The foot is the fixed half of the turning joint in a motorised phone stand. Datum: the turning axis, with heights above the table.

- Base: flat top at 8, to radius 23. Its 1/4-20 stud stands 4.7 proud and screws into the nut.
- Brass tripod nut: 10.6 across, 6 long, mouth at 8.
- Ball bearing 20 x 32 x 7: hold its outer ring from 20 to 27.
- Retainer over that ring: three 4.6 legs at radius 20.6 (90°, 210°, 330°), ending at 20, and a rim at radius 18.3 to 19.7, down to 24. Screws 2 x 8 enter from below. The legs are out of sight as the foot goes on, and must meet the screws.
- Drive coupling: 7.6 across, resting at 23.9. Its tang, 6.2 x 2.6, reaches 3 down and floats 0.3 each way lengthwise.
- Turning parts to clear: a shell from 13.4 up, radius 24.6 to 27; a ring and screw heads at radius 5 to 11.5, down to 16.6. A bottom cover carries the bearing's inner ring; as its screws are tightened, the shell and the motor's shaft come up to 0.3 nearer the foot.
- Loads: 0.6 N m tipping, 33 mN m drive.
- Dry rooms; 200,000 a year.

Seat, posts and coupling slot all face up, so one ABS moulding, made round the nut, forms them in a straight pull.

A moulded bore can't hold a press fit on the bearing. The seat is therefore 32.3 mm across at its foot, and nine ribs reach 0.1 mm inside the ring's radius and crush to suit. The wall stops at 26.7, under the ring's top, so the retainer bears on the ring. The screw posts stop at 19.9, 0.1 short of the legs, so the screws clamp the ring.

Three forks with flared mouths catch the legs and turn them into line. Each screw head sits in a well, on 1.9 mm of plastic.

The central post has a slot 2.64 x 6.8: close on the tang's flanks, with 0.3 free at each end. Two millimetres of plastic close the nut's top. The nut's groove holds it only lengthwise, and a plain round nut could spin in the plastic as the base is screwed on or off. The nut's designer is therefore asked for a straight knurl on both bands beside the groove: 42 teeth at 0.8 mm pitch, 0.3 deep, still 10.6 over the crests. The foot's plastic fills it. A hard 3 N m by hand on the base is 583 N at the teeth's middle radius of 5.15, or 12.5 MPa on their 42 x 0.3 x 3.7 mm of flank; ABS yields at about 40 MPa. A lip rises to 15 inside the shell's edge, so the running gap gives no straight view in.

The part in CadQuery (millimetres):

```python
"""Foot."""

import math
import cadquery as cq

draft, core_draft = 1, 0.55
screw_hole = 2.3
head_room = 4.4
boss_d = 4.6
rib_d, rib_grip, rib_count, seat_play = 1.6, 0.1, 9, 0.15  # crush ribs take up the scatter of the moulded bearing seats
base_top = 8
nut_d, nut_h, nut_edge, nut_groove_w, nut_groove_t = 10.6, 6, 0.4, 1.5, 0.5
knurl_teeth, knurl_t = 42, 0.3  # straight knurl of 0.8 pitch; it keeps the nut from turning in the plastic
body_r = 27
foot_flat_r, foot_shoulder, foot_top = 23.5, 10, 12.9  # the running seam above it narrows as the bottom cover is screwed tight
foot_floor, post_top = 10.4, 23.9  # the coupling rests on the post, and keeps end room under the shaft once the cover's screws are tight
bearing_d = 32
bearing_w = 7
bearing_z = 20
bearing_top = bearing_z + bearing_w
outer_screw_r = 20.6
ring_draw = 0.1
tang_w = 6.2
tang_t = 2.6
coupling_float = 0.3


def tan(degrees):
    return math.tan(math.radians(degrees))


def polar(r, *angles):
    return [(r * math.cos(math.radians(a)), r * math.sin(math.radians(a))) for a in angles]


def both(*points):
    """The points and their mirror images across x = 0."""
    return [*points, *((-p[0], *p[1:]) for p in reversed(points))]


outer_angles = (90, 210, 330)
outer_screws = polar(outer_screw_r, *outer_angles)


def level(z):
    """Sketch plane (x, y); it extrudes up."""
    return cq.Workplane("XY", origin=(0, 0, z))


def panel(width, length, r):
    """A rectangle with corners of radius r."""
    return cq.Sketch().rect(width, length).vertices().fillet(r)


def spin(*corners):
    """Revolves a section (radius, z) about z."""
    return cq.Workplane("XZ").polyline(corners).close().revolve(360, (0, 0, 0), (0, 1, 0))


def make_tripod_nut():
    r, low, high = nut_d / 2, (nut_h - nut_groove_w) / 2, (nut_h + nut_groove_w) / 2
    nut = spin((0, 0), (r - nut_edge, 0), (r, nut_edge), (r, low), (r - nut_groove_t, low), (r - nut_groove_t, high),
               (r, high), (r, nut_h - nut_edge), (r - nut_edge, nut_h), (0, nut_h))
    # the knurl's crests are cut off at the nut's full width, and its roots stay outside the groove's floor
    teeth = [polar(r + (0.1 if k % 2 else -knurl_t), 180 * (k + 0.5) / knurl_teeth)[0] for k in range(2 * knurl_teeth)]
    return nut.intersect(level(-1).polyline(teeth).close().extrude(nut_h + 2))


def crush_ribs(z, r, height):
    """Round ribs on a circle, with a lead-in at their free end."""
    spots = polar(r, *range(10, 370, 360 // rib_count))
    ribs = level(z).pushPoints(spots).circle(rib_d / 2).extrude(height, taper=core_draft)
    tips = level(z + height).pushPoints(spots).circle(rib_d / 2 - height * tan(core_draft)).extrude(0.5, taper=35)
    return ribs.union(tips)


seat_r, wall_top, nut_top = bearing_d / 2 + seat_play, bearing_top - 0.3, base_top + nut_h
part = spin((0, base_top), (foot_flat_r, base_top), (body_r, foot_shoulder), (body_r, foot_top), (24.1, foot_top), (24, 15), (22.6, 15),
            (22.5, foot_floor), (0, foot_floor))
# seat of the bearing's outer ring
part = part.union(spin((14.8, foot_floor), (18.2, foot_floor), (18, wall_top), (seat_r + 0.15, wall_top), (seat_r, bearing_z), (15, bearing_z)))
part = part.union(crush_ribs(bearing_z, bearing_d / 2 - rib_grip + rib_d / 2, bearing_w - 1))
part = part.union(level(foot_floor).pushPoints(outer_screws).circle(7 / 2).extrude(bearing_z - ring_draw - foot_floor, taper=draft))

# forks that find the outer retainer's legs and turn it with the foot
slot = boss_d / 2 + 0.05
way_in = both((slot, bearing_z - ring_draw), (slot + 0.05, wall_top - 2.6), (slot + 3.1, wall_top + 0.1))
fork = (
    level(foot_floor)
    .moveTo((20 + 21.9) / 2, 0)
    .rect(21.9 - 20, 2 * 6.6)
    .extrude(wall_top - foot_floor, taper=core_draft)
    .cut(cq.Workplane("YZ").polyline(way_in).close().extrude(body_r))
)
for angle in outer_angles:
    part = part.union(fork.rotate((0, 0, 0), (0, 0, 1), angle))

part = part.cut(level(base_top).pushPoints(outer_screws).circle((head_room + 0.2) / 2).extrude(bearing_z - 2 - base_top, taper=core_draft))
part = part.cut(level(bearing_z - 2).pushPoints(outer_screws).circle(screw_hole / 2).extrude(2))

# boss round the moulded-in tripod nut, and the post that takes the coupling's tang
boss = spin((0, foot_floor), (8.6, foot_floor), (8.45, nut_top + 2), (4.75, nut_top + 2), (4.65, post_top), (0, post_top))
part = part.union(boss.edges(cq.selectors.RadiusNthSelector(2)).fillet(1))
part = part.cut(make_tripod_nut().translate((0, 0, base_top)))
part = part.cut(level(base_top).circle(nut_d / 2).extrude(nut_edge))
across, along = tang_t / 2 + 0.02, tang_w / 2 + coupling_float
part = part.cut(level(post_top).placeSketch(panel(2 * across, 2 * along, 0.4)).extrude(nut_top + 2 - post_top, taper=core_draft))
part = part.cut(level(post_top).placeSketch(panel(2 * (across + 0.45), 2 * (along + 0.2), 0.9)).extrude(-0.45, taper=45))

result = part
```
